One side of a robot's tilting hand turns on this trunnion, which is bolted to the wrist body. A cross shaft runs through its middle.

Lengths are outward from the wrist centre, along the tilt axis. The body's face is at 54 mm, with a 56 mm bore behind it, 30 mm deep, and four M5 threads on a 68 mm circle. The hand's support bearing, 80 × 100 × 10 mm, sits from 74 to 84 mm; its inner ring must float. A lip seal for 80 mm runs from 63 to 71 mm. The cross shaft has two bearings of 20 × 42 × 12 mm, at 36 to 48 mm and 72 to 84 mm. Nothing may stand out past 84 mm.

The bearing carries up to 11.7 kN at peak. Grease must not pass between body and hand. The trunnion is pushed in from outside, through bearing and seal. 800 a year.

Everything here is round and on one axis, so I turn it in one piece from C45: a 56 mm spigot into the body, then an 80 mm journal from the face out to 84 mm. Both bores for the cross shaft's bearings are in the same part and stay in line.

At 11.7 kN, 25 mm outside the face, the bending moment is 293 N m. The thick ring sees under 10 MPa, and the 18 mm long spigot locates it.

The journal is 0.02 mm under the inner ring, so that ring floats. Where the lip runs, the surface is induction hardened and ground. The journal starts with a shallow taper, 2 mm over 5.5 mm, which opens the lip as the trunnion goes in. An O-ring groove in the spigot closes the joint, and the M5 heads get bonded seals. That leaves the way through the middle: with two plain 6004 bearings, grease would pass along the cross shaft. So the outer one is a 6004-RS C3, which has the same 20 × 42 × 12 mm and a seal on one side. That side faces the body: on the other a gear's 31 mm hub bears on the inner ring, and would rub on a seal. The outer bearing's balls thus run in the hand's grease, and must show from outside once it is pressed in.

The screw heads have to lie below the end face, so they sit in counterbores 10 mm deep. These leave only 1.2 mm of wall under the bearing's ring at four spots. That is this part's weak place.

CAD program (build123d, mm):

```python
"""Wrist trunnion."""

from math import acos, atan2, cos, pi, sin
from types import SimpleNamespace as Sizes
from typing import NamedTuple
from build123d import *

PX = (1, 0, 0)
PY = (0, 1, 0)
PZ = (0, 0, 1)
ORIGIN = (0, 0, 0)


class Bore(NamedTuple):
    """A round cut that goes depth into the face at `at`, and clears `over` above it; `way` points out of the face."""
    name: str
    at: tuple
    way: tuple
    d: float
    depth: float = 0
    over: float = 12
    lead: float = 0  # lead-in chamfer: the bore is a fit, H7
    boss: float = 0  # a spigot left standing in the middle


class Flat(NamedTuple):
    """A rectangular face, milled from `over` above it."""
    name: str
    at: tuple
    way: tuple
    length: float
    width: float
    over: float = 12
    r: float = 10


class Holes(NamedTuple):
    """Drilled holes; `tap` is the length of thread, `sink` a counterbore's diameter and its depth below the spots."""
    name: str
    spots: list
    way: tuple
    d: float
    depth: float
    tap: float = 0
    sink: tuple = ()
    pitch: float = 0
    ream: bool = False


def on(at, way=PZ, spin=0):
    """The plane at a point, facing one way, and turned by spin about it."""
    normal = Vector(way).normalized()
    across = Vector(PY if abs(normal.X) > 0.99 else PX)
    across = (across - normal * across.dot(normal)).rotate(Axis(ORIGIN, normal), spin)
    return Plane(at, x_dir=across, z_dir=normal)


def ring(at, way, pcd, angles):
    """Points on a bolt circle."""
    return [tuple(on(at, way, a).from_local_coords((pcd / 2, 0, 0))) for a in angles]


def evenly(count, first=0):
    return [first + 360 / count * k for k in range(count)]


STOCK = 3
SLIP = 0.04
K6 = 0.005
G6 = 0.02  # a journal is so much under an inner ring that floats on it
COARSE = {4: 0.7, 5: 0.8, 6: 1, 8: 1.25, 10: 1.5, 12: 1.75, 16: 2}  # ISO 261 pitches
GROOVE = Sizes(land=1.5, width=4, depth=2.3)
BEARINGS = {"6004": (20, 42, 12), "6805": (25, 37, 7), "6808": (40, 52, 7), "6908": (40, 62, 12), "6812": (60, 78, 10), "6816": (80, 100, 10)}
BODY = Sizes(neck=53, head=56, disc=85, disc_from=26, side=-54, rings=[(56.5, 132), (60, 164)], ring_step=3.5, cone=60, flange=85, flange_from=187, bore=86, port=56)
SLEEVE = Sizes(from_=36, to=84, collar=62, thick=3, pcd=68, grip=20)
SUPPORT = Sizes(journal=BEARINGS["6816"][0] - G6, seal_floor=21, lead=(2, 5.5))


def arcs(corners):
    """A polygon's corners (u, v, radius), anticlockwise, as the circles (u, v, signed radius) that round them."""
    points, circles = [Vector(c[0], c[1]) for c in corners], []
    for k, corner in enumerate(corners):
        r = corner[2] if len(corner) > 2 else 0
        back, on_ = (points[k - 1] - points[k]).normalized(), (points[(k + 1) % len(points)] - points[k]).normalized()
        centre = points[k] + (back + on_).normalized() * (r / sin(acos(back.dot(on_)) / 2)) if r else points[k]
        circles.append((centre.X, centre.Y, r if on_.cross(back).Z > 0 else -r))
    return circles


def oblong(u0, u1, v0, v1, r=8):
    return arcs([(u0, v0, r), (u1, v0, r), (u1, v1, r), (u0, v1, r)])


def centred(length, width, r, u=0, v=0):
    return oblong(u - length / 2, u + length / 2, v - width / 2, v + width / 2, r)


def outline(circles, inset=0):
    """The face inside a taut line laid anticlockwise round circles (u, v, radius); a negative radius is a hollow."""
    circles = [(Vector(u, v), r - inset if r else 0) for u, v, r in circles]
    if len(circles) == 1:
        return Face(Wire.make_circle(circles[0][1], Plane(circles[0][0])))
    normals = []
    for (a, ra), (b, rb) in zip(circles, circles[1:] + circles[:1]):
        normals.append(atan2((b - a).Y, (b - a).X) - acos((ra - rb) / (b - a).length))
    point = lambda k, angle: circles[k % len(circles)][0] + Vector(cos(angle), sin(angle)) * circles[k % len(circles)][1]
    edges = []
    for k, (_, r) in enumerate(circles):
        start, end = normals[k - 1], normals[k]
        turn = (end - start) % (2 * pi) if r > 0 else -((start - end) % (2 * pi))
        if r:
            edges.append(Edge.make_three_point_arc(point(k, start), point(k, start + turn / 2), point(k, end)))
        edges.append(Edge.make_line(point(k, end), point(k + 1, end)))
    return Face(Wire(edges))


def turned(profile, at=ORIGIN, way=PZ, mode=Mode.ADD):
    """Revolves a profile of (radius, height, corner radius) about an axis."""
    circles = arcs(profile)
    return revolve(on(at, way) * (Plane.XZ * outline(circles)), Axis(at, way), mode=mode)


def stepped(*steps, bore=0):
    """The profile of a shaft or ring from its steps (diameter, from, to), with a plain or stepped bore."""
    inner = bore if isinstance(bore, list) else [(bore, steps[0][1], steps[-1][2])]
    return [(d / 2, z) for d, *ends in steps for z in ends] + [(d / 2, z) for d, *ends in inner for z in ends][::-1]


def eased(profile, size=0.5):
    """The same profile with a lead-in chamfer on the corners of both end faces."""
    ends, out = (min(z for _, z in profile), max(z for _, z in profile)), []
    for k, (r, z) in enumerate(profile):
        sides = [Vector(profile[(k + step) % len(profile)]) - Vector(r, z) for step in (-1, 1)]
        if r and z in ends and min(side.length for side in sides) > 2.2 * size:
            out += [(r + size * side.normalized().X, z + size * side.normalized().Y) for side in sides]
        else:
            out.append((r, z))
    return out


def led_in(profile, d, z, rise, length):
    """The same profile with a shallow taper where the journal d begins at z, for a seal's lip to climb."""
    k = profile.index((d / 2, z))
    return [*profile[:k], (d / 2 - rise, z), (d / 2, z + length), *profile[k + 1:]]


def cutters(cut):
    """The solids that a machining feature takes away."""
    if isinstance(cut, Flat):
        return [Solid.extrude(on(cut.at, cut.way) * outline(centred(cut.length, cut.width, cut.r)), Vector(cut.way) * cut.over)]
    r = cut.d / 2
    if isinstance(cut, Bore):
        side = [(r, -cut.depth), (r, -cut.lead), (r + cut.lead, 0), (r, 0), (r, cut.over)] if cut.lead else [(r, -cut.depth), (r, cut.over)]
        inner, spots = cut.boss / 2, [cut.at]
    else:
        top, inner, spots = -cut.sink[1] if cut.sink else STOCK + 1, 0, cut.spots
        core = r - (cut.pitch or COARSE[cut.d]) / 2 if cut.tap else r
        side = [(core, -cut.depth), (core, -cut.tap), (r, -cut.tap), (r, top)] if 0 < cut.tap < cut.depth else [(r, -cut.depth), (r, top)]
        side += [(cut.sink[0] / 2, top), (cut.sink[0] / 2, 26)] if cut.sink else []
    tool = Solid.revolve(Plane.XZ * outline(arcs([(inner, side[0][1]), *side, (inner, side[-1][1])])), 360, Axis.Z)
    return [on(spot, cut.way) * tool for spot in spots]


def machine(cuts):
    """Cuts faces, bores and holes into the part being built."""
    add([tool for cut in cuts for tool in cutters(cut)], mode=Mode.SUBTRACT)


def groove(d, root, low, high):
    turned(stepped((d + 1, low, high), bore=root), mode=Mode.SUBTRACT)


SLEEVE_BORE = [(42 - K6, SLEEVE.from_, SLEEVE.from_ + 12), (37, SLEEVE.from_ + 12, SLEEVE.to - 12), (42 - K6, SLEEVE.to - 12, SLEEVE.to)]  # the outer seat takes a 6004-RS, its seal toward the body
TRUNNION_STEPS = stepped((BODY.port - SLIP, SLEEVE.from_, -BODY.side), (SUPPORT.journal, -BODY.side, SLEEVE.to), bore=SLEEVE_BORE)
TRUNNION_PROFILE = led_in(eased(TRUNNION_STEPS), SUPPORT.journal, -BODY.side, *SUPPORT.lead)
TRUNNION_GROOVE = (BODY.port, BODY.port - 2 * GROOVE.depth, 44, 44 + GROOVE.width)  # diameter, root, from, to
TRUNNION_CUTS = [Holes("screw holes", ring((0, 0, SLEEVE.to), PZ, SLEEVE.pcd, evenly(4, 45)), PZ, 5.5, 31, sink=(9.5, SLEEVE.to + BODY.side - SLEEVE.grip))]

with BuildPart() as trunnion:
    turned(TRUNNION_PROFILE)
    groove(*TRUNNION_GROOVE)
    machine(TRUNNION_CUTS)

result = trunnion.part
```
